This sleeve carries a milling spindle 80 mm down and back in a honed 180 mm bore, without turning, and is gripped by an iron collar near its lower end, where it also meets coolant and chips. Measured up from its lower end with the sleeve raised, a 150 mm roller bearing sits at 4 to 41 mm, a pair of 140 mm angular contact bearings at 276 to 324 mm, and a 130 mm lock nut, fitted from below with the spindle, must be reached from behind at 234 mm; a feed lug with a round-ended 76 x 40 mm foot seats in front at 238 mm, 85 mm from the axis, a fixed grease nipple feeds one side at 201.5 mm, and bolted rings hold the bearings at both ends. The cut puts 12 × (1 + 178.5/277.5) = 19.7 kN sideways on the roller bearing and 6 kN along the axis, taper runout may reach 0.015 mm, and we build 60 a year.

Runout decides the process: both bearing seats are ground true to the outside, so all three share an axis. The quill is turned from C45 hollow bar, stress relieved, and induction-hardened below the lug, where the collar grips and chips reach.

It is 330 mm long and 179.98 mm across, for about 0.01 to 0.03 mm of play. The 133 mm middle bore lets the 130 mm nut pass and leaves a 23.5 mm wall. With the roller bearing about 0.09 m below its guide when fed out, bending there is only about 19.7 kN × 0.09 m / 402,000 mm³ = 4 N/mm², so the wall serves stiffness.

The lug's foot sits in a pocket 5 mm deep, which takes the feed force off its two M8 screws. An M26x1.5 hole, plugged in use, reaches the nut. A shallow channel joins two grease grooves 205 mm apart and stays under the nipple through the whole stroke. Six M6 threads in each end take the rings.

The model, in CadQuery:

```python
"""Quill. Hardened below the lug, where it runs in the collar and stands out.

The solid's origin is the middle of its lower end; the constants named _Z count from a level 284 mm above that.
"""

import math
import cadquery as cq

PLAY = 0.04  # running and sliding fits, off the shaft; ground guides and pilots have half of it
COARSE = {4: 0.7, 5: 0.8, 6: 1, 8: 1.25, 10: 1.5, 12: 1.75, 16: 2, 20: 2.5, 24: 3}
NOTCH_DEPTH, NOTCH_FLANK = 1.2, 30  # vee grooves for grease: depth, and degrees between flank and surface
B7018 = (90, 140, 24, 14.5, 21)
NN3020 = (100, 150, 37, 10, 32)  # two rows of rollers, bore tapered 1:12
FLOOR_R = 0.75
BORE_FLOOR_R = 0.6
ACCESS_Z = -50
NOSE_Z = (-340, -297)
HALF_RING_Z = (NOSE_Z[1], -285)
ABUTMENT_RING_Z = (HALF_RING_Z[1], -280)
NOSE_BEARING_Z = (ABUTMENT_RING_Z[1], ABUTMENT_RING_Z[1] + NN3020[2])
NOSE_BEARING_BORE = NN3020[1] - 0.018  # the outer ring's seat, in the middle of M5
THRUST_PAIR_Z = 16
QUILL_D, QUILL_Z, QUILL_BORE = 180, (-284, 46), 133
QUILL_GROUND_D = QUILL_D - PLAY / 2
QUILL_CIRCLE, QUILL_RING_CIRCLE, QUILL_SCREWS, QUILL_TAP_DEPTH = 164, 157, 6, 17
PLUG_THREAD = (26, 1.5)
PLUG_COLLAR = (31, 4)
PLUG_SEAT_D, PLUG_SEAT_R = PLUG_COLLAR[0] + 1, 81
GREASE_RING_Z, CHANNEL_W, CHANNEL_R = (-185, 20), 10, 89
NOSE_CAP_BORE = 138
LUG_Z = -46
LUG_W = 40
LUG_L = 76
LUG_SEAT_R = 85
LUG_SCREW_PITCH = 56


def span(pair):
    return pair[1] - pair[0]


def middle(pair):
    return (pair[0] + pair[1]) / 2


def turned(*corners, zero=0):
    """Half the section of a round piece, as (diameter, height); the height 'zero' becomes the piece's origin."""
    return [(d / 2, z - zero) for d, z in corners]


def notches(d, heights):
    """The corners, from below, of vee grooves."""
    flank = NOTCH_DEPTH / math.tan(math.radians(NOTCH_FLANK))
    return [corner for z in heights for corner in ((d, z - flank), (d - 2 * NOTCH_DEPTH, z), (d, z + flank))]


def ring(d, *heights):
    """Picks the round edges of a diameter at the given heights."""
    return lambda edge: (
        edge.geomType() == "CIRCLE"
        and abs(edge.radius() - d / 2) < 1e-3
        and any(abs(edge.Center().z - z) < 1e-3 for z in heights)
    )


def core(d):
    """The drill for a tap."""
    return round(d - COARSE[d], 1)


def tapped(places, d, depth):
    """A blind thread, with its core hole three pitches deeper."""
    return places.cboreHole(core(d), d, depth, depth + 3 * COARSE[d])


bottom, top = QUILL_Z
d, shoulder_z = QUILL_GROUND_D, THRUST_PAIR_Z - B7018[2]
section = turned(
    (NOSE_BEARING_BORE, bottom), (d, bottom), *notches(d, GREASE_RING_Z), (d, top),
    (B7018[1], top), (B7018[1], shoulder_z), (QUILL_BORE, shoulder_z),
    (QUILL_BORE, NOSE_BEARING_Z[1] + 3), (NOSE_CAP_BORE, NOSE_BEARING_Z[1]), (NOSE_BEARING_BORE, NOSE_BEARING_Z[1]),
    zero=bottom,
)
quill = cq.Workplane("XZ").polyline(section).close().revolve(360, (0, 0, 0), (0, 1, 0))
quill = quill.edges().filter(ring(d - 2 * NOTCH_DEPTH, *[z - bottom for z in GREASE_RING_Z])).fillet(1)
quill = quill.edges().filter(ring(NOSE_BEARING_BORE, NOSE_BEARING_Z[1] - bottom)).fillet(BORE_FLOOR_R)
quill = quill.faces("<Z").edges().chamfer(1)
quill = quill.edges().filter(ring(d, span(QUILL_Z))).chamfer(2)
quill = quill.edges().filter(ring(B7018[1], span(QUILL_Z))).chamfer(1)

for end, circle in (("<Z", QUILL_CIRCLE), (">Z", QUILL_RING_CIRCLE)):
    places = quill.faces(end).workplane(origin=(0, 0, 0)).polarArray(circle / 2, 30, 360, QUILL_SCREWS)
    quill = tapped(places, 6, QUILL_TAP_DEPTH)

lug_plane = cq.Workplane("YZ", origin=(LUG_SEAT_R, 0, LUG_Z - bottom))
lug_seat = lug_plane.slot2D(LUG_L, LUG_W, 90).extrude(QUILL_D / 2 - LUG_SEAT_R)
lug_screws = (
    lug_plane.pushPoints([(0, side * LUG_SCREW_PITCH / 2) for side in (-1, 1)])
    .circle(8 / 2)
    .extrude(-LUG_SEAT_R)
)

# The groove that leads from the fixed grease nipple to both ring grooves.
# Cut with a bull-nose mill, which leaves the corner round the floor rounded.
grease_channel = (
    cq.Workplane("XZ", origin=(0, -CHANNEL_R, middle(GREASE_RING_Z) - bottom))
    .slot2D(span(GREASE_RING_Z) + CHANNEL_W, CHANNEL_W, 90)
    .extrude(CHANNEL_W)
    .faces(">Y")
    .edges()
    .fillet(FLOOR_R)
)

plug_plane = cq.Workplane("YZ", origin=(-PLUG_SEAT_R, 0, ACCESS_Z - bottom))
plug_seat = plug_plane.circle(PLUG_SEAT_D / 2).extrude(-(QUILL_D / 2 - PLUG_SEAT_R))
plug_hole = plug_plane.circle(PLUG_THREAD[0] / 2).extrude(PLUG_SEAT_R)

result = quill.cut(lug_seat).cut(grease_channel).cut(lug_screws).cut(plug_seat).cut(plug_hole)
```
